Behind a robot's arm, cables part at plugs in a junction box, and technicians must be able to open it without pulling any of them. Some carry 200 V to motors, so the lid must be earthed, as the tray is. The box's base is a folded tray, 105 mm wide outside and 112 mm long, with M4 nuts 14 mm above its floor: at 15 and 80 mm from the outboard end in the rear flange, and at 80 mm in the front one. The connector with its plugs stands 43 mm high and reaches to 99 mm from that end, a cable chain enters at the outboard end, and five cables of up to 8 mm leave forward, 11 to 44 mm from the same end and up to 68 mm above the floor; 100 are needed a year, with 100 mirror images.

A lid that lifts straight up must not enclose a cable. This one is a simple U of 1.5 mm 5052 sheet, laser-cut and folded twice, that fits over the tray's 105 mm width. Both ends stay open, so the chain enters freely.

The five cables leave through a notch in the front wall. It is open to the bottom and to the outboard end, runs 60 mm in and rises 72 mm above the floor, so the lid comes off over them.

The lid is 80 mm high. Inside, that leaves about 35 mm above the plugs for the cables to bend. Its 125 mm length covers the connector.

Three 5 mm holes match the M4 nuts with some play for folding errors. A toothed washer under each screw head bites through the lid's anodising and earths it through the nuts. The notch's inner corner has a 5 mm radius, which is kinder to cables than a sharp one. It does not blunt the cut edge, though, and the thickest cable passes only 4 mm under that. So the notch gets two adhesive edge strips for 1.5 mm sheet, stuck on after anodising: one of 55 mm along its top, from the outboard end to the corner, as the innermost cable leaves 44 mm in, and one of 40 mm down its side from the corner. With their 1 mm wall, 3 mm stay free. The strips are bought, so the model below is of the bare sheet.

CAD program (FreeCAD, mm):

```python
"""Left box lid, in the robot's coordinates: the tray's outboard end is at x = -500 and its floor at z = 425, and the front wall faces -y.

It is drawn as the right lid, at positive x, and then mirrored.
"""

import FreeCAD as App
import Part
from FreeCAD import Vector

PX = Vector(1, 0, 0)
PY = Vector(0, 1, 0)
MY = Vector(0, -1, 0)
LID = 1.5
TRAY_TOP = 275
X_CHAIN_R = 75
BOX_X = (375, 500)
BOX_Y = (90, 198)
BOX_FLOOR = TRAY_TOP + 2 * X_CHAIN_R
BOX_TOP = 505
BOX_BOLTS = (420, 485)
BOX_BOLT_Z = 439
BOX_NOTCH = (440, 497)
NOTCH_R = 5


def block(x, y, z):
    """A box between the limits along each axis."""
    return Part.makeBox(x[1] - x[0], y[1] - y[0], z[1] - z[0], Vector(x[0], y[0], z[0]))


def round_top(box, radius):
    """Rounds the two top edges that run along x."""
    top = box.BoundBox.ZMax
    edges = [e for e in box.Edges if abs(e.CenterOfMass.z - top) < 0.01 and e.BoundBox.XLength > 1]
    return box.makeFillet(radius, edges)


def drill(shape, way, spots, d, depth):
    """Holes from the spots into the sheet, whose outside faces that way."""
    return shape.cut([Part.makeCylinder(d / 2, depth, spot, -way) for spot in spots])


def lid_over_tray(span, low, top):
    """Sheet of thickness LID, bent at an inside radius of LID."""
    outside = round_top(block(span, BOX_Y, (low, top)), 2 * LID)
    inside = round_top(block((span[0] - 10, span[1] + 10), (BOX_Y[0] + LID, BOX_Y[1] - LID), (low - 10, top - LID)), LID)
    return outside.cut(inside)


BOX_LID_SCREWS = [
    (MY, [Vector(x, BOX_Y[0], BOX_BOLT_Z) for x in BOX_BOLTS[:1]]),
    (PY, [Vector(x, BOX_Y[1], BOX_BOLT_Z) for x in BOX_BOLTS]),
]

lid = lid_over_tray(BOX_X, BOX_FLOOR, BOX_TOP)
for way, spots in BOX_LID_SCREWS:
    lid = drill(lid, way, spots, 5, LID)

# The notch's edge takes bought adhesive strips: 55 along its top and 40 down its side
notch = block((BOX_NOTCH[0], BOX_X[1] + 10), (BOX_Y[0] - 1, BOX_Y[0] + LID + 1), (BOX_FLOOR - 10, BOX_NOTCH[1]))
notch_corner = [e for e in notch.Edges
                if abs(e.CenterOfMass.x - BOX_NOTCH[0]) < 0.01 and abs(e.CenterOfMass.z - BOX_NOTCH[1]) < 0.01]
lid = lid.cut(notch.makeFillet(NOTCH_R, notch_corner))  # lifts off over the cables

result = lid.removeSplitter().mirror(Vector(0, 0, 0), PX)
Part.show(result)
```
